This plate carries a hand press and a rivet spinner and bolts them to a workbench with 5/16 inch (7.9 mm) bolts. Measure from the punch line, x to the right and y to the rear. The bench's edge is at x = 29.5, and the plate ends flush with it. Two uprights are welded on, each located by a tab 24 × 8 mm and 5 mm deep. One tab is centred at (−83, 1.5), its length turned 26° clockwise from the front-to-back line. The other is at (−45.2, 9.6), turned 12° clockwise from the left-to-right line; its plate's foot begins 29 mm from the punch line. The press pushes down on a loose anvil at the punch line with 4 kN and pulls up as hard on that second plate. Punched-out rivets, with heads up to 7.14 mm, must drop clear of the anvil; the bench can be drilled below. Keep within 180 × 100 mm. Oil and damp are normal. We need 3,000 a year.

The press bends the plate between the punch line and the second upright. Where that upright's slot begins, 34 mm away, 4,000 N × 34 mm = 136 N m acts on about 74 mm of plate, beside the slot and a bolt hole. At 10 mm thick that is some 110 MPa, which S355 carries even without support from the bench.

I make the plate 155 × 88 mm, laser-cut. Both slots go right through and measure 24.2 × 8.6 mm; the welding jig sets the final position. The width allows for thick stock: hot-rolled 8 mm plate may measure 8.3 mm, and in a slot of 8.2 mm its tab would stick by 0.1 mm. At 8.6 mm it has 0.3 mm to spare, which leaves room for slightly rough tabs. An 11 mm hole on the punch line passes the largest rivet head with 1.9 mm all round, which allows for an anvil set down by hand.

Five bolt holes of 8.5 mm still pass the bolts once they are painted. They are narrower than the plate is thick, so they are drilled. Three are along the left end and two are at x = −30, on either side of the second upright.

The part in CadQuery (millimetres):

```python
"""Base plate, drawn from its centre with the underside at z = 0; the punch line is at x = 48, y = 0."""

from math import cos, radians, sin, tan
import cadquery as cq

BASE_L, BASE_W, BASE_T = 155, 88, 10
BOLT_D = 8.5  # passes 5/16 inch bench bolts when coated
BOLT_LEFT, BOLT_RIGHT, BOLT_Y = -62, 18, 32  # rear pair
PUNCH_X, DROP_D = 48, 11
SPINNER_X, SPINNER_Y = -35, 1.5
SPINNER_TURN, BREAKER_TURN = 26, 12  # clockwise in plan
PLATE_T = 8
FOOT_TAB = 24
TAB_PLAY = 0.2  # along the tab
STOCK_PLAY = 0.6  # across it: hot-rolled 8 mm plate may measure 8.3 mm
BARREL_D = 40
BOLTS = [(BOLT_LEFT, 0)] + [(x, y) for x in (BOLT_LEFT, BOLT_RIGHT) for y in (-BOLT_Y, BOLT_Y)]
SKEW = radians(SPINNER_TURN - BREAKER_TURN)
REACH = (PUNCH_X - SPINNER_X) * cos(radians(SPINNER_TURN)) + SPINNER_Y * sin(radians(SPINNER_TURN))
ARM_W = (REACH - PLATE_T / 2) / cos(SKEW) - PLATE_T / 2 * tan(SKEW) - BARREL_D / 2

spinner_slot = (
    cq.Workplane("XY")
    .transformed(offset=(SPINNER_X, SPINNER_Y, 0), rotate=(0, 0, -SPINNER_TURN))
    .rect(PLATE_T + STOCK_PLAY, FOOT_TAB + TAB_PLAY)
    .extrude(BASE_T)
)
breaker_slot = (
    cq.Workplane("XY")
    .transformed(offset=(PUNCH_X, 0, 0), rotate=(0, 0, -BREAKER_TURN))
    .center(-(BARREL_D + ARM_W) / 2, 0)
    .rect(FOOT_TAB + TAB_PLAY, PLATE_T + STOCK_PLAY)
    .extrude(BASE_T)
)

plate = (
    cq.Workplane("XY")
    .box(BASE_L, BASE_W, BASE_T, centered=(True, True, False))
    .cut(spinner_slot)
    .cut(breaker_slot)
    .faces(">Z")
    .workplane(origin=(0, 0, 0))
    .pushPoints(BOLTS)
    .hole(BOLT_D)
    .pushPoints([(PUNCH_X, 0)])
    .hole(DROP_D)
)

result = plate
```
